A micro servo's motor drives this gear, which passes the motion on to the next one. Z is measured from the boss that it runs on; mm.
- Axle: fixed steel pin, 1.0. Boss below: diameter 2.4.
- Driven by a brass pinion: 8 teeth, module 0.2, 20 degrees, profile shift +0.5, tip radius 1.07, axis 4.6 away, Z -0.2 to 1.8.
- Drives a wheel: 38 teeth, module 0.25, 20 degrees, shift -0.45, axis 6.0 away, Z 1.2 to 2.2. That wheel overhangs this gear.
- Another gear turns above, from Z 2.55.
- Motor: 0.9 mN m stalled, 14,400 rpm, both ways.
- Air from dry to damp; greased once, for life.
- Little backlash: it reaches the output.
- 200,000 a year, cheaply.

The centres leave no choice of teeth: 46 in all at module 0.2 makes the wheel 38, and 48 at module 0.25 makes the pinion 10. The torque is only 0.9 x 4.75 = 4.3 mN m before losses, or 3.4 N on the pinion's teeth, so moulded PA6 is strong enough, and it fills the thin wall between tooth root and bore, about 0.5 mm.

PA6 swells in damp air. I therefore mould the wheel's teeth 0.025 mm further in than their true place and let them grow.

The wheel is 0.8 mm thick, which keeps it 0.35 below the wheel that overhangs it. The whole gear is 2.45 tall, with 0.05 of end play at each face. The bore is 1.03 for the 1.0 pin. The pinion's free end is chamfered, so that the next wheel slides into mesh. Three small wells in the underside, outside the boss, take the gate stubs.

The model, in build123d:

```python
"""First gear. Z = 0 is the wheel's underside, 0.05 above the boss; the constants that end in _Z are heights over the floor of the servo's case."""

from math import acos, cos, degrees, pi, radians, sin, tan
from typing import NamedTuple
from build123d import *

UPPER_SEAM_Z = 15.9
LEAD_IN = 0.2  # chamfer at seats and spigots
DECK_Z = UPPER_SEAM_Z - 0.9  # the gear deck, sunk inside its lip


class Stage(NamedTuple):
    module: float
    pinion: int
    wheel: int
    shift: float
    face: float
    addendum: float  # of the pinion, in modules
    balance: float = 0.0  # tooth thickness that the pinion gives to the wheel, in modules
    pressure_angle: float = 20
    swell: float = 0.0  # mm by which the wheel's teeth stand further in as moulded: room for PA6 to grow in damp air

    @property
    def centres(self):
        return self.module * (self.pinion + self.wheel) / 2

    @property
    def ratio(self):
        return self.wheel / self.pinion

    @property
    def pinion_tip_r(self):
        return self.module * (self.pinion / 2 + self.addendum + self.shift)

    @property
    def wheel_tip_r(self):
        return self.module * (self.wheel / 2 + 1 - self.shift)


STAGES = (
    Stage(0.2, 8, 38, 0.5, 0.8, 0.87, swell=0.025),
    Stage(0.25, 10, 38, 0.45, 1.0, 0.95, swell=0.04),
    Stage(0.3, 9, 31, 0.45, 1.9, 0.88, 0.04),
    Stage(0.4, 7, 23, 0.35, 3.6, 0.83, 0.05, 25),
)
TIP_CLEARANCE = 0.25  # modules
PINION_ROOT_RISE = 0.3  # height of the round root, in modules
WHEEL_ROOT_RISE = 0.55
TOOTH_LEAD_IN = 0.15  # chamfer at the pinions' free ends
BACKLASH = 0.03  # each mesh; with the bores' play the horn has 1.8 degrees
WHEEL_GAP = 0.35  # between one wheel and the next above it; 0.15 is left when both use their end play
END_PLAY = 0.05  # at each thrust face, 0.15 a stack
RUNNING_PLAY = 0.03  # on the diameter: bores from ground core pins, on ground steel
BORE_BREAK = 0.1
GATE_WELL = (1.2, 0.9, 0.3)  # sinks a pin gate's vestige below the wheel's underside: mouth, floor, depth
GATE_R = (2.1, 3.1, 2.6, 3.3)  # circle of the three gates on gears 1 to 3 and the output gear, clear of the thrust faces
PIN_BOSS_HEIGHT = 0.1
GEAR_1_Z = DECK_Z + PIN_BOSS_HEIGHT + END_PLAY
GEAR_2_Z = GEAR_1_Z + STAGES[0].face + WHEEL_GAP
GEAR_3_Z = GEAR_2_Z + STAGES[1].face + WHEEL_GAP
PIN_D = 1.0
BASE = (Align.CENTER, Align.CENTER, Align.MIN)


def level(z):
    return Plane.XY.offset(z)


def polar(radius, angle):
    return radius * cos(radians(angle)), radius * sin(radians(angle))


def lead_in(x, y, z, d, size=LEAD_IN, down=False):
    """The cone that chamfers a bore's mouth at z; the bore runs up from there, or down."""
    way = -1 if down else 1
    return Solid.make_cone(d / 2 + size, d / 2 - size, 2 * size, Plane((x, y, z), z_dir=(0, 0, way)))


def toothing(z, stage, teeth, shift, addendum, dedendum, extra, root_rise):
    """An involute spur outline with round roots and a tooth on +X."""
    module, alpha = stage.module, radians(stage.pressure_angle)
    pitch_r = module * teeth / 2
    base_r = pitch_r * cos(alpha)
    tip_r = pitch_r + module * (addendum + shift)
    root_r = pitch_r - module * (dedendum - shift)
    foot_r = root_r + module * root_rise
    start_r = max(base_r, foot_r)

    def half(radius):
        roll = acos(min(base_r / radius, 1))
        return degrees((pi / 2 + 2 * shift * tan(alpha) + extra - BACKLASH / module / 2) / teeth + tan(alpha) - alpha - tan(roll) + roll)

    flank = (start_r, 0.6 * start_r + 0.4 * tip_r, tip_r)
    pitch, foot = 360 / teeth, half(start_r)
    with BuildLine() as tooth:
        for side in (-1, 1):
            ThreePointArc(*(polar(r, side * half(r)) for r in flank))
            if start_r > foot_r:
                Line(polar(foot_r, side * foot), polar(start_r, side * foot))
        Line(polar(tip_r, -half(tip_r)), polar(tip_r, half(tip_r)))
        ThreePointArc(polar(foot_r, foot), polar(root_r, pitch / 2), polar(foot_r, pitch - foot))
    with BuildSketch(level(z)) as outline:
        make_face([edge.rotate(Axis.Z, k * pitch) for k in range(teeth) for edge in tooth.edges()])
    return outline.sketch


def wheel_outline(z, stage):
    return toothing(z, stage, stage.wheel, -stage.shift - stage.swell / stage.module, 1, stage.addendum + TIP_CLEARANCE, stage.balance, WHEEL_ROOT_RISE)


def pinion_outline(z, stage):
    return toothing(z, stage, stage.pinion, stage.shift, stage.addendum, 1 + TIP_CLEARANCE, -stage.balance, PINION_ROOT_RISE)


def pinion_teeth(z, stage, length):
    """A pinion that stands on z, its free end chamfered to slide into mesh."""
    end_r = stage.pinion_tip_r - TOOTH_LEAD_IN
    with BuildPart() as teeth:
        extrude(pinion_outline(z, stage), length)
        with Locations((0, 0, z)):
            Cone(end_r + length, end_r, length, align=BASE, mode=Mode.INTERSECT)
    return teeth.part


def gate_spots(radius):
    return [polar(radius, angle) for angle in (0, 120, 240)]


def gate_wells(radius):
    """Three dimples in a wheel's underside, in which its pin gates break off."""
    mouth, floor, depth = GATE_WELL
    with BuildPart() as wells:
        with Locations(*gate_spots(radius)):
            Cone(mouth / 2, floor / 2, depth, align=BASE)
    return wells.part


driven = STAGES[0]
driving = STAGES[1]
height = GEAR_3_Z - END_PLAY - GEAR_1_Z
axle_d = PIN_D
gate_r = GATE_R[0]

bore = axle_d + RUNNING_PLAY
with BuildPart() as gear:
    extrude(wheel_outline(0, driven), driven.face)
    add(pinion_teeth(driven.face, driving, height - driven.face))
    Hole(bore / 2)
    add(lead_in(0, 0, 0, bore, BORE_BREAK), mode=Mode.SUBTRACT)
    add(gate_wells(gate_r), mode=Mode.SUBTRACT)

result = gear.part
```
